A helicopter drone's rotor turns at 2,300 rpm and takes 0.44 N·m in hover and 1.25 N·m at peak from a 12-tooth steel pinion of module 0.5, 20 degree pressure angle and +0.3 profile shift, 40.5 mm from the rotor axis; this wheel must gear it down 12.5 to 1. It sits on a hub with a 12.96 mm pilot and a 23 mm flange that has four M2 threads on a 9 mm radius, and runs through a window that reaches from 1.5 mm below the flange's face to 7.5 mm above it. Blown sand gets in, so no grease is allowed, and ten wheels are wanted a year.

The ratio sets 150 teeth. With the pinion shifted by +0.3, the wheel takes −0.3, and the centre distance stays at 0.5 x 162 / 2 = 40.5 mm. The wheel is then 75.7 mm across.

Acetal runs dry against steel, which sand and the ban on grease call for. The blank is routed from plate and hobbed on its bore, so the teeth run true to the hub's pilot.

The peak load is 1.25 N·m / 37.5 mm = 33.3 N. On a 5 mm face, with a form factor of about 0.45, it bends a tooth with 33.3 / (5 x 0.5 x 0.45) = 29.6 MPa, under half of acetal's strength. Five millimetres also leaves 1.5 mm below and 2.5 mm above in the window.

Six 18 mm holes on a 23 mm radius lighten the web. They leave 5 mm spokes, a rim of 4.7 mm under the teeth, and 2.5 mm outside the hub's flange. Four 2.2 mm holes take the screws.

The model, in build123d:

```python
"""Main gear."""

import math
from build123d import *

SIDES = (-1, 1)
Z = Vector(0, 0, 1)
CUT = Mode.SUBTRACT
CLEAR = {2: 2.2, 2.2: 2.5, 2.5: 2.8, 2.9: 3.2, 3: 3.4}
MODULE = 0.5
GEAR_TEETH = 150
SHIFT = 0.3
BACKLASH = 0.04
GEAR_T = 5
GEAR_HOLE_D = 18
GEAR_HOLE_R = 23
GEAR_HOLES = 6
HUB_D = 13
HUB_BOLT_R = 9


def polar(r, angle, z=0):
    return Vector(r * math.cos(math.radians(angle)), r * math.sin(math.radians(angle)), z)


def gear_radii(teeth, shift):
    """Root and tip radius."""
    return MODULE * (teeth / 2 + shift - 1.25), MODULE * (teeth / 2 + shift + 1)


def gear_outline(teeth, shift):
    """Involute teeth of 20 degrees, one of them on +x."""
    pressure = math.radians(20)
    root, tip = gear_radii(teeth, shift)
    base = MODULE * teeth / 2 * math.cos(pressure)
    involute = lambda a: math.tan(a) - a
    half = lambda r: math.degrees((math.pi / 2 + 2 * shift * math.tan(pressure) - BACKLASH / MODULE) / teeth + involute(pressure) - involute(math.acos(min(base / r, 1))))
    start, edges = max(base, root), []
    for k in range(teeth):
        mid, after = 360 * k / teeth, 360 * (k + 1) / teeth
        for s in SIDES:
            edges.append(Edge.make_three_point_arc(*[polar(r, mid + s * half(r)) for r in (start, (start + tip) / 2, tip)]))
            if start > root:
                edges.append(Edge.make_line(polar(root, mid + s * half(root)), polar(start, mid + s * half(start))))
        edges.append(Edge.make_three_point_arc(*[polar(tip, mid + s * half(tip)) for s in (-1, 0, 1)]))
        edges.append(Edge.make_three_point_arc(polar(root, mid + half(root)), polar(root, (mid + after) / 2), polar(root, after - half(root))))
    return Face(Wire.combine(edges)[0])


HUB_BOLTS = [tuple(polar(HUB_BOLT_R, 45 + 90 * k))[:2] for k in range(4)]
GEAR_WINDOWS = [tuple(polar(GEAR_HOLE_R, 360 * k / GEAR_HOLES))[:2] for k in range(GEAR_HOLES)]

with BuildPart() as gear:
    extrude(gear_outline(GEAR_TEETH, -SHIFT), GEAR_T, dir=Z)
    with BuildSketch():
        Circle(HUB_D / 2)
        with Locations(*GEAR_WINDOWS):
            Circle(GEAR_HOLE_D / 2)
        with Locations(*HUB_BOLTS):
            Circle(CLEAR[2] / 2)
    extrude(amount=GEAR_T, mode=CUT)

result = gear.part
```
